Two brush holders of a sealed 12 V motor sit on this part, which insulates them from the housing and from each other. Datum: the shaft's axis; 0° runs along the brushes, seen from their side.

- Holders: four 2.5 mm rivets at x ±21.5, y ±9 mm. Each brush presses with 4 N and carries 23 A.
- Fixing: two M3 screws into posts, radius 31 mm, 135° and 315°.
- A 24 mm commutator and a bearing of the same diameter pass through the middle.
- Two 5 mm bolts pass at radius 31 mm, 90° and 270°.
- A rounded housing rib, 7.7 mm wide, stands at radius 35.7 mm, 60°.
- At assembly two 3.6 mm wires lie side by side along the housing wall at 115°, while the part slides past them.
- The housing's bore is at least 72 mm here. The air is warm, with carbon dust.
- 3,000 a year.

This is a flat insulator with holes, so it is routed and drilled from 2 mm phenolic sheet. A laser would char the cut edges, and the char conducts. Phenolic doesn't soften beside hot brushes as a common thermoplastic would, and holds rivets well. The forces are a few newtons, so 2 mm is ample. No mould is needed for 3,000 a year.

The disc is 69 mm across, 1.5 mm clear of the housing all round. A 26 mm hole lets commutator and bearing through with 1 mm to spare.

The edge has four notches. Two, 7 mm wide, clear the bolts by 1 mm. A round one of 8.4 mm rides on the housing's rib, so the plate and its brushes can't be fitted half a turn out. The fourth is 9 mm wide and takes both wires, 7.2 mm together; between a plain rim and the wall they would be pinched.

Rivet holes are 2.6 mm and screw holes 3.2 mm.

The part in OpenSCAD (millimetres):

```openscad
/* Brush plate. z = 0 is the face that bears on the posts; the holders sit on the other face, and x runs along the brushes.
Two notches clear the bolts; the third rides on the housing's rib. The wires lie in the fourth while the plate slides past them. */

$fn = 180;
eps = 0.01;

BOLT_R = 31;
BOLT_ANGLE = 25;
POLE_ANGLE = BOLT_ANGLE + 90;  // the brushes' axis; this angle and those of bolt and dowels are counted from the wires, clockwise as seen from the holders' side
DOWEL_R = 35.7;
DOWEL_ANGLES = [POLE_ANGLE + 60, POLE_ANGLE - 60];  // the housing's two dowels; the second stands in the rib that the plate rides on
POST_R = 31;
POST_TURN = 45;
PLATE_D = 69;
PLATE_BORE = 26;
PLATE_T = 2;
PLATE_NOTCH = 7;
PLATE_KEY = 8.4;
PLATE_HOLE = 3.2;
PLATE_LEAD_NOTCH = 9;  // takes both wires side by side
RIVET_HOLE = 2.6;
RIVET_AT = [21.5, 9];

module notch(angle, width) {
    rotate(angle)
        hull()
            for (x = [BOLT_R, BOLT_R + 10])
                translate([x, 0])
                    circle(d = width);
}

module plate_holes() {
    for (sx = [-1, 1], sy = [-1, 1])
        translate([sx * RIVET_AT[0], sy * RIVET_AT[1]])
            circle(d = RIVET_HOLE);
    for (side = [-1, 1])
        rotate(-POST_TURN)
            translate([side * POST_R, 0])
                circle(d = PLATE_HOLE);
    circle(d = PLATE_BORE);
}

linear_extrude(PLATE_T)
    difference() {
        circle(d = PLATE_D);
        for (angle = [90, 270])
            notch(angle, PLATE_NOTCH);
        notch(POLE_ANGLE, PLATE_LEAD_NOTCH);
        rotate(POLE_ANGLE - DOWEL_ANGLES[1])
            translate([DOWEL_R, 0])
                circle(d = PLATE_KEY);
        plate_holes();
    }
```
